A switch snaps over by two compressed springs. This part carries one and passes its force to a crank pin. Two a switch, 40,000 a year. Sizes in mm.

- Crank pin: 4 thick, 11 from the spindle's axis, between cheeks 2.8 apart. The square spindle's corner points at it and reaches 5.45 from the axis.
- Spring: 16 outside, 9.6 inside; its near end rests 5.5 from the pin's centre. Force 290 N at OFF and ON, 725 N at dead centre.
- Spring seat: 2.5 thick, with a slot of 9.3 x 2.8 that this part slides through. It rocks 43 from the spindle's axis. From crank pin to seat centre is 36.1 at OFF and ON, 32 at dead centre.
- Beyond OFF that distance may grow by 0.8. Then a 3 mm cross pin in this part must catch on the seat's far side.
- Case roof: 55.5 from the spindle's axis.

Everything this strut does lies in one plane, so it is pierced and blanked from 2.5 mm S355, which also fits between the cheeks with 0.15 mm a side.

- **Blade:** 9 mm wide, 9.3 mm across its corners, so it goes inside the 9.6 mm spring and keeps it from buckling.
- **Shoulder:** 4 mm deep, and flat to beyond the middle of the spring's wire. Each ear takes 363 N at 1.9 mm from its root: 363 x 1.9 / (2.5 x 4² / 6) = 103 MPa.
- **Near eye:** a 4.1 mm hole in an end of 4.5 mm radius. At dead centre that end stays 1 mm clear of the spindle's corner.
- **Far eye:** a 3.1 mm hole, 39.6 mm from the first: 36.1 to the seat's centre, half the seat, half the cross pin and the 0.8 mm of overrun.
- **Far end:** at dead centre it is 54.8 mm from the axis, 0.7 mm under the roof.

The part in FreeCAD (millimetres):

```python
"""Guide. Carries a main spring. The pin in its far eye keeps spring and seat on, and catches the crank just beyond OFF."""

from math import hypot, radians, sin

import FreeCAD as App
import Part
from FreeCAD import Vector

PIN_D = 4
TURN = 90
TOGGLE_R = 11
TOGGLE_T = 2.5
SEAT_Y = 43
GUIDE_W = 9
GUIDE_SHOULDER = 5.5
SEAT_T = 2.5
MAIN_COIL_D = 16
STOP_PIN_D, OVERRUN = 3, 0.8  # the main springs can stretch so much further, and take up the play of the drive
TOGGLE_OFF = TOGGLE_R * sin(radians(TURN / 2))
STRUT_L = hypot(TOGGLE_OFF, SEAT_Y - TOGGLE_OFF)
STOP_PIN_AT = STRUT_L + (SEAT_T + STOP_PIN_D) / 2 + OVERRUN
GUIDE_L = STOP_PIN_AT - 0.3

r = GUIDE_W / 2
z = -TOGGLE_T / 2

# Bar with round ends
outline = Part.Wire([
    Part.Arc(Vector(-r, 0, z), Vector(0, -r, z), Vector(r, 0, z)).toShape(),
    Part.LineSegment(Vector(r, 0, z), Vector(r, GUIDE_L, z)).toShape(),
    Part.Arc(Vector(r, GUIDE_L, z), Vector(0, GUIDE_L + r, z), Vector(-r, GUIDE_L, z)).toShape(),
    Part.LineSegment(Vector(-r, GUIDE_L, z), Vector(-r, 0, z)).toShape(),
])
guide = Part.Face(outline).extrude(Vector(0, 0, TOGGLE_T))

# Shoulder with rounded corners
shoulder = Part.makeBox(MAIN_COIL_D, 4, TOGGLE_T, Vector(-MAIN_COIL_D / 2, GUIDE_SHOULDER - 4, z))
corners = [e for e in shoulder.Edges if e.BoundBox.ZLength > TOGGLE_T / 2]
shoulder = shoulder.makeFillet(1.2, corners)
guide = guide.fuse(shoulder).removeSplitter()

# Eyes for the pins
pin_hole = Part.makeCylinder(PIN_D / 2 + 0.05, TOGGLE_T + 2, Vector(0, 0, z - 1))
stop_pin_hole = Part.makeCylinder(STOP_PIN_D / 2 + 0.05, TOGGLE_T + 2, Vector(0, STOP_PIN_AT, z - 1))
guide = guide.cut(pin_hole).cut(stop_pin_hole)

result = guide
Part.show(result)
```
